The 30 L polyethylene tank of a crop sprayer has a plain round neck, too thin to thread. A separate piece has to give it a threaded mouth.

- The neck is 100 mm outside and ends in a flat face with an 84 mm hole; the face is flat out to 89 mm.
- The cap has an M100 x 4 inside thread, 15 mm long, and should come off in about three turns. Its skirt reaches 21 mm below the mouth's rim.
- The cap's foam gasket, 95.5 mm outside, seals on the rim.
- A strainer basket hangs in the mouth: body 78 mm, flange 84 mm across and 1 mm thick. The flange must not hold the gasket off the rim.
- The joint to the tank must be tight for good against crop chemicals.
- 300 a year.

A permanent, tight joint to a polyethylene tank means welding, so the ring is HDPE as well. Being round, it can be spin-welded. At 300 a year I turn it from thick tube instead of paying for a threaded mould.

It stands 24 mm above the neck, enough for the cap's skirt. A 2.5 mm pilot, 83.6 mm across, centres it in the 84 mm hole while it spins. The M100 x 4 thread runs for 22 mm. With an 80 mm bore the wall is 10 mm, so about 7.5 mm is left under the thread.

The strainer's flange drops into a recess 85 mm across and 1.2 mm deep, 0.2 mm below the rim. That leaves a flat sealing band from 85 to 95 mm. The 2.5 mm chamfer outside it helps the cap to start.

The model, in CadQuery:

```python
"""Filler ring."""

import cadquery as cq

NECK_D = 100
FILL_D = 84
FILLER_L, FILLER_PILOT, STRAINER_SEAT = 24, 2.5, (85, 1.2)

FILLER_BORE = FILL_D - 4
FILLER_SKIN = [(NECK_D / 2 - 2.5, 0), (NECK_D / 2, -2.5)]
FILLER_MOUTH = [(STRAINER_SEAT[0] / 2, 0), (STRAINER_SEAT[0] / 2, -STRAINER_SEAT[1]), (FILLER_BORE / 2, -STRAINER_SEAT[1])]     # the strainer lies under the rim that the gasket seals on
FILLER_FOOT = [(FILL_D / 2 - 0.6, -FILLER_L - FILLER_PILOT), (FILL_D / 2 - 0.2, 0.4 - FILLER_L - FILLER_PILOT), (FILL_D / 2 - 0.2, -FILLER_L), (NECK_D / 2, -FILLER_L)]

# The neck's thread is a turned ring, spin-welded on
filler = (
    cq.Workplane("XZ")
    .polyline([*FILLER_MOUTH[::-1], *FILLER_SKIN, *FILLER_FOOT[::-1], (FILLER_BORE / 2, FILLER_FOOT[0][1])])
    .close()
    .revolve(360, (0, 0, 0), (0, 1, 0))
)

result = filler
```
